A cable cutter's handles are locked shut by a small swinging latch, and the thumb needs something to push it by.

- The latch is a steel plate 1.5 mm thick, with a 4 mm hole 10.5 mm from its pivot. The knob is fixed there for good.
- The thumb, often gloved, pushes sideways with up to 30 N on the outer side.
- Behind the plate, the handle's cheek lies 0.7 mm away. The knob must also end the latch's swing by meeting that cheek's edge, so that the latch can't flap right round. The edge is a bend into the handle's back, 5 mm in outside radius.
- It is exposed to rain and to other tools in the bag.
- Yearly need: 30,000.

Headed like a rivet, the knob needs no thread or second piece. It is cold headed from C10C, nickel plated against rain, and set into the latch; the steel is soft enough for that.

The outer head is 7 mm across and 5 mm high, with a 1.5 mm rounded rim, so a glove finds it and it doesn't dig into the thumb. A 3.9 mm stem fills the latch's 4 mm hole. At 30 N on the head's top, 5 mm out, the moment is only 0.15 N·m.

The closing head behind the plate is also 7 mm across, and 1.4 mm thick. That is twice the 0.7 mm gap, so it reaches 0.7 mm past the cheek's face and strikes the bend at the end of the swing. The bend slopes there, so the knob is also pushed outward, and the head of the latch's pivot rivet has to hold the plate in. The stop therefore costs nothing extra.

The model, in CadQuery:

```python
"""Latch knob."""

import cadquery as cq

LATCH_T = 1.5
STEM_D = 4
SLIP = 0.1
KNOB_R = 3.5
STEM_R = (STEM_D - SLIP) / 2
KNOB_BODY = [(0, -5), (KNOB_R, -5), (KNOB_R, 0), (STEM_R, 0), (STEM_R, LATCH_T)]
KNOB_CLOSING = [(KNOB_R, LATCH_T), (KNOB_R, 2.9), (1.5, 2.9), (0, 2)]

result = (
    cq.Workplane("XZ")
    .polyline(KNOB_BODY + KNOB_CLOSING)
    .close()
    .revolve(360, (0, 0, 0), (0, 1, 0))
    .faces("<Z")
    .edges()
    .fillet(1.5)
    .faces(">Z")
    .edges(cq.selectors.RadiusNthSelector(-1))
    .fillet(0.6)
)
```
